An electronics cover on a water-jet machine has to keep out strong jets (IP66). Seal its flange against the painted steel shelf it stands on. Origin at the cover's middle.

- Clear room inside the cover: 94 x 144 mm, which must stay open.
- Flange: plastic, 6 mm thick, 130 x 162 mm outside.
- Six M5 screws at x = ±58, y = -60, 0 and 60.
- The cover's height is set for a gap of 1.6 mm under the flange.
- Outdoors, sun and frost, opened now and then for service.
- A hydraulic valve manifold stands beside the cover on the same shelf, so leaking oil can reach the gasket.
- 40 a year.

A flat gasket suits a flat shelf and a plain flange, and at 40 a year it needs no mould. I cut it from firm closed-cell chloroprene sheet, which stands water, sunlight, frost and splashes of oil. EPDM stands the weather too, but not hydraulic oil: a leak at the manifold would swell it and spoil the seal.

The sheet is 2 mm thick. Pressed to the 1.6 mm gap it is squeezed by a fifth, enough to follow the paint and the flange. Solid rubber would bow the plastic between screws: in rims so wide and thin even a soft grade takes about 5 MPa, or 37 kN on 7350 mm², while the plastic under the six screw heads bears about 8 kN. The closed-cell sheet takes about 0.1 MPa, or 0.7 kN in all. Nothing stops the screws at the 1.6 mm gap, so each gets half a turn, 0.4 mm, from where the flange just touches the gasket.

The outline follows the flange, with 6 mm corners, and the window leaves the whole 94 x 144 mm free. That gives rims 18 mm wide on the long sides, where the screws are, and 9 mm at the ends. The screw holes are 5.5 mm. Between them and the window 8 mm of rubber remain, so water that creeps down a screw is still outside the seal. The holes also hold the gasket in place while the cover goes on.

The part in OpenSCAD (millimetres):

```openscad
// Cover gasket.

$fn = 96;

BOARD = [140, 90];
CLEAR_M5 = 5.5;  // clearance hole

COVER_BOLTS = [for (x = [-58, 58], y = [-60, 0, 60]) [x, y]];
GASKET = 2;  // firm closed-cell chloroprene sheet; EPDM would swell in the manifold's oil

a = BOARD[1] / 2 + 2;
b = BOARD[0] / 2 + 2;

module oblong(x, y, r = 0) {
    offset(r = r) offset(delta = -r) square([x, y], center = true);
}

linear_extrude(GASKET)
    difference() {
        oblong(2 * (a + 18), 2 * (b + 9), 6);
        for (p = COVER_BOLTS)
            translate(p) circle(d = CLEAR_M5);
        oblong(2 * a, 2 * b);
    }
```
